This closes the first link of a wafer robot's arm, a tub with a belt inside. Technicians open it to tension the belt while the rest of the arm stays on.

Datum: shoulder axis and the tub's rim; x runs to the elbow, at 101.6 mm.

- The tub's outline: 42.5 mm radius at the shoulder, 35 mm at the elbow, straight sides.
- M3 screws come up from below at (38, ±34.8) and (84, ±31.3), and reach 3.2 mm above the rim. Round each, the tub has a recess 6.2 mm wide and 1.6 mm deep.
- A 43 mm hub turns in the elbow.
- The next link's underside is 7.5 mm above the rim. Round the hub it has a groove, 48 mm outside and 2.6 mm deep.
- Dust from inside must not get out; the top must be plain and easy to wipe.
- 150 a year.

To open under the next link, the lid has to lift a little and then swing round the elbow's hub. That sets its heights.

The plate is 6 mm thick and leaves 1.5 mm to the next link. Four bosses, 6 mm wide and 1.3 mm high, sit in the tub's recesses and locate the lid. Lifting it 1.3 mm frees them, within the 1.5 mm there is.

The screws' threaded holes start in the bosses and end blind, about 1.3 mm under the top, so no hole shows or collects dirt.

Round the elbow a 44 mm hole clears the hub by 0.5 mm. A collar of 47 mm outside rises 2.5 mm, which puts it 1 mm into the next link's groove, again with 0.5 mm at the side. Dust meets a bent path, and nothing rubs.

Collar and bosses stand on opposite faces, so the lid is milled from 6061-T6 plate and black anodised.

The part in CadQuery (millimetres):

```python
"""Link 1 lid."""

from math import asin, cos, sin
import cadquery as cq


def grid(xs, ys):
    return [(x, y) for x in xs for y in ys]


PITCH = {2: 0.4, 2.5: 0.45, 3: 0.5, 4: 0.7, 5: 0.8, 6: 1}
LINK_L = 101.6
LINK_R = (42.5, 35)
LID_T = 6
LID_SCREWS = grid((38,), (-34.8, 34.8)) + grid((84,), (-31.3, 31.3))
LID_SCREW = (3, 30, 4.5)  # thread, length, and how far it goes in
LID_BOSS_D = 6
LID_BOSS_H = 1.3
LID_COLLAR, COLLAR_GAP = (47, 2.5), 0.5  # runs in a groove of the next link, as a labyrinth
HUB_D = 43


def tapped(body, z, points, size, depth, run_out=3):
    """A blind thread, drilled some pitches deeper."""
    start = cq.Workplane("XY", origin=(0, 0, z))
    for d, deep in ((size, depth), (size - PITCH[size], depth + run_out * PITCH[size])):
        body = body.cut(start.pushPoints(points).circle(d / 2).extrude(deep))
    return body


def link_outline():
    near, far = LINK_R
    lean = asin((near - far) / LINK_L)
    x, y = sin(lean), cos(lean)
    return (
        cq.Workplane("XY")
        .moveTo(near * x, near * y)
        .threePointArc((-near, 0), (near * x, -near * y))
        .lineTo(LINK_L + far * x, -far * y)
        .threePointArc((LINK_L + far, 0), (LINK_L + far * x, far * y))
        .close()
    )


def make_link_1_lid():
    """Screwed from below, so that its top stays plain. With its screws out it lifts off the link's pillars and swings open
    round the hub, with the arm left whole."""
    size, _, inside = LID_SCREW
    collar_d, collar_h = LID_COLLAR
    end = (LINK_L, 0, 0)
    lid = (
        link_outline().extrude(LID_T)
        .faces(">Z").workplane(origin=end).circle(collar_d / 2).extrude(collar_h)
        .faces(">Z").workplane(origin=end).hole(HUB_D + 2 * COLLAR_GAP)
    )
    bosses = cq.Workplane("XY").pushPoints(LID_SCREWS).circle(LID_BOSS_D / 2).extrude(-LID_BOSS_H)
    lid = lid.union(bosses)
    return tapped(lid, -LID_BOSS_H, LID_SCREWS, size, inside + 1.5 * PITCH[size], run_out=1.5)


result = make_link_1_lid()
```
